The leg of a walking aid hangs from a fork and must swing sideways. This piece joins the leg's tube to the fork's pin.

Datum: pin axis, running fore and aft; z down the leg, mm.
- Pin: 6 across, drawn by hand to take the leg off. It runs in two flanged bushes, 8 outside and 8 long, with flanges 12 x 1.
- Fork: gap 18.2, 14 thick; its floor is 7.9 above the pin, and its tips stay within 8.4 of the pin.
- Swing: 52° each way, ending on solid stops.
- Leg tube: carbon, 15 outside, 12.4 bore, top end at z = 17.
- A 5 mm round connector faces backward at z = 14; its leads go down the tube.

The thigh pushes fore and aft with 40 N, 237 below the pin and 107 to one side: 9.5 N m of bending at the pin and 4.3 N m of twist. Outdoors, with sweat and rain. 1,600 a year.

Most of this piece is a round socket, so it is turned from 7075-T6 bar; the eye is then milled and the cross holes are drilled in a jig. Black anodising guards it against sweat.

The tube is bonded 27 mm deep in a 15.2 mm bore, which leaves 0.1 mm all round for adhesive. The socket is 19 mm outside. At its root, 40 x 220 = 8,800 N mm on 398 mm³ is 22 MPa.

The eye is 16 mm wide. With two 1 mm flanges it fills the 18.2 mm gap to 0.2 mm, so the leg doesn't rattle fore and aft. Its top is cut to 45° slopes, 7 mm from the pin. At 52° a slope meets the edge of the fork's floor, so the stops need no extra piece. The shoulder below the eye starts at 9.5 mm, clear of the fork's tips.

Above the socket a 12.4 mm hollow continues the tube's bore, and a 5.1 mm hole from behind takes the connector into it.

CAD program (CadQuery, mm):

```python
"""Hinge block. About the abduction pin, which lies along y; z runs down the leg."""

from math import radians, tan
import cadquery as cq

HINGE_DROP = 62
LEAD = 0.3  # lead-in chamfer
FORK_T = 14
HINGE_BUSH = (6, 8, 8, 12)
EYE_W, EYE_HALF, EYE_SLOPE = 16, FORK_T / 2, 45
STRUT_D = 15
STRUT_BORE = 12.4
STRUT_TOP = 79
SOCKET_D, SOCKET_SHOULDER, SOCKET_FLOOR, SOCKET_END, BLOCK_D, CONNECTOR_D = 19, 9.5, 12.5, 44, 22, 5  # hinge block, from its pin
STRUT_SEAT_D = STRUT_D + 0.2


def lean(height, angle):
    return abs(height) * tan(radians(angle))


HINGE_BLOCK = [
    (0, -EYE_HALF),
    (BLOCK_D / 2, -EYE_HALF),
    (BLOCK_D / 2, SOCKET_FLOOR),
    (SOCKET_D / 2, SOCKET_FLOOR + 6),
    (SOCKET_D / 2, SOCKET_END - 0.6),
    (SOCKET_D / 2 - 0.6, SOCKET_END),
    (STRUT_SEAT_D / 2 + LEAD, SOCKET_END),
    (STRUT_SEAT_D / 2, SOCKET_END - LEAD),
    (STRUT_SEAT_D / 2, STRUT_TOP - HINGE_DROP),
    (STRUT_BORE / 2, STRUT_TOP - HINGE_DROP),
    (STRUT_BORE / 2, SOCKET_FLOOR - 1.5),
    (0, SOCKET_FLOOR - 1.5),
]
BLOCK_CABLE_Z = SOCKET_FLOOR + 1.6
EYE_NOSE = EYE_HALF * tan(radians(EYE_SLOPE / 2))  # half of the flat between the eye's slopes

block = cq.Workplane("XZ").polyline(HINGE_BLOCK).close().revolve(360, (0, 0), (0, 1))

# flats on both sides of the eye
block = block.cut(
    cq.Workplane("XY", origin=(0, 0, -EYE_HALF))
    .rect(2 * BLOCK_D, 2 * BLOCK_D)
    .rect(BLOCK_D + 2, EYE_W)
    .extrude(EYE_HALF + SOCKET_SHOULDER)
)

# slopes under the eye
for way in (-1, 1):
    corner = [
        (way * EYE_NOSE, -EYE_HALF),
        (way * BLOCK_D, -EYE_HALF),
        (way * BLOCK_D, lean(BLOCK_D - EYE_NOSE, EYE_SLOPE) - EYE_HALF),
    ]
    block = block.cut(cq.Workplane("XZ").polyline(corner).close().extrude(EYE_W / 2, both=True))

# pin bush, and the cable hole on the +y side
block = block.cut(cq.Workplane("XZ").circle(HINGE_BUSH[1] / 2).extrude(BLOCK_D, both=True))
block = block.cut(
    cq.Workplane("XZ")
    .center(0, BLOCK_CABLE_Z)
    .circle((CONNECTOR_D + 0.1) / 2)
    .extrude(-BLOCK_D)
)

result = block
```
